A welding robot stands on a square riser that is bolted to a workshop floor. This part is one side of the riser's box.

- The floor plate's upper face and the top plate's underside are 262 mm apart; both plates are mild steel.
- The box measures 390 × 390 mm outside. One drawing has to serve all four sides.
- The robot and its load weigh about 155 kg. When it stops hard, it adds a tipping moment of 2.7 kN m, from any direction.
- Nothing may stand out beyond the box.
- Each side has a window of 202 × 58 mm, centred on the box, its lower edge 25 mm above the floor plate.
- Indoors, with weld spatter.
- 3,200 a year.

Four equal sides make a closed square if each butts against the next. Each is therefore 390 less one wall thickness: 380 × 262 mm. In 10 mm S235 it welds readily to the plates above and below.

The tipping moment puts 2.7 kN m / 0.38 m = 7.1 kN on one wall. The narrowest section is beside the window, where 380 − 202 = 178 mm of width is left, so the stress is 7100 / 1780 = 4.0 MPa. Strength doesn't set the thickness. 10 mm is for stiffness and a sound fillet weld.

The outline and the window, 202 × 58 mm with 10 mm corners, are laser-cut in one pass, and the edges are then broken. The window is centred on the box and not on the wall, so it sits 5 mm off the wall's own middle and lines up with the one opposite.

CAD program (build123d, mm):

```python
"""Riser wall, drawn lying on its inner face.

x = 0 is the middle of the box, y = 0 the floor plate's upper face with y upward, and z points out of the box.
"""

import math
from build123d import *

RISER_H = 300


def polar(r, angle, centre=(0, 0)):
    return centre[0] + r * math.cos(math.radians(angle)), centre[1] + r * math.sin(math.radians(angle))


def corners(u0, u1, v0, v1):
    return [(u0, v0), (u1, v0), (u1, v1), (u0, v1)]


def oblong(u0, u1, v0, v1, r):
    return [(u, v, r) for u, v in corners(u0 + r, u1 - r, v0 + r, v1 - r)]


def inset(outline, by):
    return [(u, v, r - by) for u, v, r in outline]


def band(outline):
    """Start, middle and end of the arc on which the band lies on each circle."""
    normals = []
    for (u0, v0, r0), (u1, v1, r1) in zip(outline, outline[1:] + outline[:1]):
        normals.append(math.degrees(math.atan2(v1 - v0, u1 - u0) - math.acos((r0 - r1) / math.hypot(u1 - u0, v1 - v0))))
    arcs = []
    for k, (u, v, r) in enumerate(outline):
        sweep = (normals[k] - normals[k - 1]) % 360 - 360 * (r < 0)
        arcs.append([polar(r, normals[k - 1] + f * sweep, (u, v)) for f in (0, 0.5, 1)])
    return arcs


FLOOR_T = 15
BOX_SIZE, WALL_T = 390, 10
TOP_T = 23
WALL_H = RISER_H - TOP_T - FLOOR_T
RISER_WINDOW = oblong(-101, 101, 25, 83, 10)


def way(side):
    return Vector(*[(1 if side[0] == "+" else -1) * (side[1] == a) for a in "XYZ"])


def spot(axis, level, at=(0, 0)):
    u, v = at[:2]
    return Vector({"X": (level, u, v), "Y": (u, level, v), "Z": (u, v, level)}[axis[-1]])


def seat(side, level, at=(0, 0), heading=0):
    """A place on a side of a piece: z points out of that side, x along the heading."""
    return Plane(spot(side, level, at), x_dir=spot(side, 0, polar(1, heading)), z_dir=way(side)).location


def rim(axis, level, outline):
    if len(outline) == 1:
        return Wire.make_circle(outline[0][2], Plane(seat("+" + axis[-1], level, outline[0], 17)))
    arcs = [[spot(axis, level, p) for p in arc] for arc in band(outline)]
    return Wire([e for a, b in zip(arcs, arcs[1:] + arcs[:1]) for e in (Edge.make_three_point_arc(*a), Edge.make_line(a[2], b[0]))])


def slab(axis, outline, start, end, draft=0, edge=0):
    """The outline extruded along an axis from start to end, narrowing by the draft, its far edge rounded."""
    if draft:
        far = inset(outline, abs(end - start) * math.tan(math.radians(draft)))
        solid = Solid.make_loft([rim(axis, start, outline), rim(axis, end, far)], ruled=True)
    else:
        solid = Solid.extrude(Face(rim(axis, start, outline)), spot(axis, end - start))
    if edge:
        top = solid.faces().sort_by(Axis((0, 0, 0), spot(axis, end - start)))[-1]
        solid = solid.fillet(edge, top.edges())
    return solid


WALL_CORNERS = corners(-BOX_SIZE / 2, BOX_SIZE / 2 - WALL_T, 0, WALL_H)  # each wall butts against the next

with BuildPart() as wall:
    with BuildSketch():
        Polygon(*WALL_CORNERS, align=None)
    extrude(amount=WALL_T)
    add(slab("Z", RISER_WINDOW, 0, WALL_T), mode=Mode.SUBTRACT)

result = wall.part
```
